Each wheel of a small loader is carried and driven through a hub on its motor's shaft. From the large end of the shaft's 1:10 taper, 45 mm across there and 39 mm long, the wheel's face must lie 38 mm outboard; the key is 12 x 8 x 28 mm with its top 24.8 mm from the axis, and an M33 nut at 500 N m presses on a 72 mm washer. The wheel has an 80.5 mm centre hole, five M12 x 1.5 studs with a 14.04 mm knurl on a 114.3 mm circle, and nuts that reach in to a radius of 77.5 mm behind it, while the frame's 82.65 mm bore surrounds the first 3 mm of the hub. The motor gives up to 1,090 N m, the tyre pushes 6.7 kN up and 5.3 kN sideways, mud is constant, and 1,200 are needed yearly.

Peak torque should pass through the taper, not hammer on the key. The nut pulls with 500 / (0.2 x 0.033) = 76 kN; at friction 0.12 the taper then holds about 1,150 N m, just over the 1,090 asked. The key is there in case it slips, but it can't carry the peak alone: 47 kN on the 16 x 3.3 mm of straight flank that stands in the hub is 890 MPa, about twice the yield of a C45 key. So the nut's 500 N m must be checked at each service.

The hub is 42CrMo4, turned from both sides, its keyway broached right through and its stud holes reamed. It is painted except in the bore and stud holes and on the faces that wheel, washer and stud heads press on: paint would creep there and slacken nut and studs.

The barrel is 78 mm, which turns 2.3 mm clear of the frame's bore and leaves 13.8 mm of steel over the keyway. The flange is 144 mm across and 12 mm thick: it stays 5.5 mm inside the wheel's nuts and gives the knurls their grip. A 3 mm radius joins it to the barrel.

Beyond the wheel's face an 80 mm pilot stands out 5 mm, on which the wheel hangs until its nuts are on. At 43 mm the hub is longer than the taper, so the nut draws it up before it can bottom.

The model, in CadQuery:

```python
"""Hub."""

import cadquery as cq

EDGE = 0.5  # broken edges and lead-ins
SEAL_D = 45
TAPER_Z = 196
TAPER = 1 / 10
KEY_W = 12
KEYWAY_TOP = 25.2
HUB_L = 43
HUB_D = 78
HUB_PILOT = 80
HUB_FLANGE_D, HUB_FLANGE_T, HUB_FACE, HUB_FILLET = 144, 12, 38, 3
WHEEL_BOLT_R, WHEEL_BOLTS = 114.3 / 2, [90 + 72 * k for k in range(5)]
KNURL_D = 14


def taper_d(z):
    return SEAL_D - TAPER * (z - TAPER_Z)


flange_back = HUB_FACE - HUB_FLANGE_T
c = 2 * EDGE

# half section, with the taper bore, the outer chamfers and the flange fillet
hub = (
    cq.Workplane("XZ")
    .moveTo(SEAL_D / 2, 0)
    .lineTo(HUB_D / 2 - c, 0)
    .lineTo(HUB_D / 2, c)
    .lineTo(HUB_D / 2, flange_back - HUB_FILLET)
    .tangentArcPoint((HUB_D / 2 + HUB_FILLET, flange_back), relative=False)
    .lineTo(HUB_FLANGE_D / 2 - c, flange_back)
    .lineTo(HUB_FLANGE_D / 2, flange_back + c)
    .lineTo(HUB_FLANGE_D / 2, HUB_FACE - c)
    .lineTo(HUB_FLANGE_D / 2 - c, HUB_FACE)
    .lineTo(HUB_PILOT / 2, HUB_FACE)
    .lineTo(HUB_PILOT / 2, HUB_L - c)
    .lineTo(HUB_PILOT / 2 - c, HUB_L)
    .lineTo(taper_d(TAPER_Z + HUB_L) / 2, HUB_L)
    .close()
    .revolve(360, (0, 0), (0, 1))
)
hub = hub.faces("<Z").edges(cq.selectors.RadiusNthSelector(0)).chamfer(EDGE)

# keyway
hub = hub.cut(cq.Workplane("XY").box(KEYWAY_TOP, KEY_W, HUB_L, centered=(False, True, False)))

# wheel bolt holes
hub = (
    hub.copyWorkplane(cq.Workplane("XY", origin=(0, 0, HUB_FACE)))
    .polarArray(WHEEL_BOLT_R, 0, 360, len(WHEEL_BOLTS))
    .hole(KNURL_D, HUB_FLANGE_T)
)

result = hub
```
